A bent aluminium rod, 6 mm thick, guards the camera ball under a drone. Each of its two upright ends has to be fixed to the underside of a flat plate, 2.5 mm thick, whose edge is 9 mm outboard of the rod's centre. Fore and aft the plate is free for 30 mm each way. Allow for a 30 N push, fore or aft, at the hoop's lowest point, 170 mm below the plate, shared by both ends. It gets wet, and the hoop must be replaceable together with its ends. With 60 drones a year that makes 120.

Each end takes 15 N × 170 mm = 2.6 N m in the fore-and-aft direction. The base is therefore long that way, 44 mm, and only 15 mm wide, which keeps it inside the plate's edge.

Two M3 screws stand 15 mm to each side of the rod. When the base tips about its far end, 37 mm from the loaded screw, that screw holds about 70 N. The base is 6 mm thick.

A tapered socket rises to 20 mm, with a 6.2 mm bore in which the rod is bonded. At its root it is 14 mm across, and the bending there is about 10 MPa, which PA12 carries. I print it standing on its base. The screws leave the plate with hoop and ends still in one piece.

The part in CadQuery (millimetres):

```python
"""Hoop foot, drawn upside down: z = 0 is the plate's underside, and z points down from it."""

import cadquery as cq

CLEAR = {2: 2.4, 2.5: 2.9, 3: 3.4, 4: 4.5}
HOOP_ROD = 6
HOOP_FOOT = (15, 44, 6)
HOOP_SCREWS = [(0, 15), (0, -15)]

plate = (
    cq.Workplane("XY")
    .rect(*HOOP_FOOT[:2])
    .extrude(HOOP_FOOT[2])
    .edges("|Z")
    .fillet(5)
)

boss = (
    cq.Workplane("XZ")
    .polyline([(0, HOOP_FOOT[2]), (7, HOOP_FOOT[2]), (6, 20), (0, 20)])
    .close()
    .revolve(360, (0, 0, 0), (0, 1, 0))
)

foot = (
    plate.union(boss)
    .faces("<Z")
    .workplane(origin=(0, 0, 0))
    .hole(HOOP_ROD + 0.2)
    .faces("<Z")
    .workplane(origin=(0, 0, 0))
    .pushPoints(HOOP_SCREWS)
    .hole(CLEAR[3])
)

result = foot
```
